Please design the right-hand door of a machine's electrical cabinet, 20 a year. It closes an opening 465 mm wide and 656 mm high, flush with the frame's front. From the opening's lower left corner, three hinges sit at x = 447 mm, heights 63, 341 and 579, each with two M6 screws 30 mm apart vertically. A quarter-turn latch with a 14 mm neck is at x = 39, height 396, held by M4 screws 20 and 62 mm below. Its strike plate lies 30 mm behind the front and reaches 20 mm into the opening. A pressure gauge with a 20 mm neck goes at x = 390, height 238. An M4 earth screw must be reached from inside at the hinge edge, height 138.

Sheet steel of 1.5 mm with folded edges makes a stiff door of 4.2 kg. A flat plate of 3 mm would weigh 7 kg and still have no edge to close against.

The face is 459 by 650 mm, which leaves 3 mm all round. Four flanges, 30 mm deep, stiffen it. The depth isn't arbitrary: the left flange's edge lands on the strike plate and stops the door flush with the frame. The flanges end 3 mm short of the corners, so the brake can fold each one without tearing its neighbour.

All holes are cut by the laser in the flat: six of 6.6 mm for the hinges, 14.5 mm for the latch with its two screw holes, and 20.5 mm for the gauge. The earth screw gets a 4.5 mm hole in the right flange, where it doesn't show from the front. Powder paint covers the steel, except round the earth hole: a 12 mm spot on the flange's inner side is masked, so that the earth lug bears on bare metal.

The part in OpenSCAD (millimetres):

```openscad
/* Right cabinet door. The origin is the middle of its front face; x runs to the right, y into the cabinet and z up.
The opening's lower left corner lies at x = -232.5, z = -328. Heights of hinges, latch, gauge and earth screw are given from the floor. */

$fn = 96;
eps = 0.01;

// Clearance holes for M4 and M6
CLEARANCE_4 = 4.5;
CLEARANCE_6 = 6.6;
BAR = 30;
HALF = BAR / 2;
POST = 2 * BAR;
TWIN = [-15, 15];  // the two screws of each hinge
SHEET = 1.5;
WIDTH = 1080;
CASTOR_H = 62;
FLOOR_T = 10;
DECK_T = 12;
DECK_Z = 740;
BASE_Z = [CASTOR_H + FLOOR_T, DECK_Z - DECK_T];
BASE_H = BASE_Z[1] - BASE_Z[0];
GAP = 3;
CABINET_HINGES = [135, 413, 651];
CABINET_DOOR = [WIDTH / 2 - HALF - POST - 2 * GAP, BASE_H - 2 * GAP];
LATCH_OFF = 54;
LATCH_Z = 468;
GAUGE_AT = [945, 0, 310];
PANEL_Z = (BASE_Z[0] + BASE_Z[1]) / 2;
LATCH_SCREWS = [-62, -20];  // heights from the latch
DOOR_EARTH_Z = 210;

cabinet_door_at = [WIDTH / 2 + HALF + GAP + CABINET_DOOR[0] / 2, 0, PANEL_Z];
door_earth = [CABINET_DOOR[0] / 2 - SHEET, HALF, DOOR_EARTH_Z - PANEL_Z];
latch = [WIDTH / 2 + LATCH_OFF, 0, LATCH_Z] - cabinet_door_at;
hinge_x = CABINET_DOOR[0] / 2 - HALF;

// A hole through the face of the door.
module drill(d, at) {
    translate(at) rotate([-90, 0, 0])
        translate([0, 0, -eps]) cylinder(d = d, h = SHEET + 2 * eps);
}

// A rectangle standing on y = 0, with its two lower corners rounded.
module trough(width, deep, r) {
    hull() {
        for (x = [r - width / 2, width / 2 - r])
            translate([x, r]) circle(r);
        translate([-width / 2, r]) square([width, deep - r]);
    }
}

// The section of a sheet with both ends folded square toward +y.
module folded(width, deep) {
    difference() {
        trough(width, deep, 2 * SHEET);
        translate([0, SHEET]) trough(width - 2 * SHEET, deep, SHEET);
    }
}

// A sheet whose face lies on y = 0, with four flanges folded toward +y.
module pan(width, height, deep) {
    relief = 2 * SHEET;
    linear_extrude(height - 2 * relief, center = true)
        folded(width, deep);
    rotate([0, 90, 0])
        linear_extrude(width - 2 * relief, center = true)
            folded(height, deep);
}

// A folded door, hinged on the right.
module cabinet_door() {
    difference() {
        pan(CABINET_DOOR[0], CABINET_DOOR[1], BAR);

        for (z = CABINET_HINGES, t = TWIN)
            drill(CLEARANCE_6, [hinge_x, 0, z + t - PANEL_Z]);
        drill(14.5, latch);
        translate(door_earth) rotate([0, 90, 0])
            translate([0, 0, -eps]) cylinder(d = CLEARANCE_4, h = SHEET + 2 * eps);
        for (z = LATCH_SCREWS)
            drill(CLEARANCE_4, latch + [0, 0, z]);
    }
}

difference() {
    cabinet_door();
    drill(20.5, GAUGE_AT - cabinet_door_at);
}
```
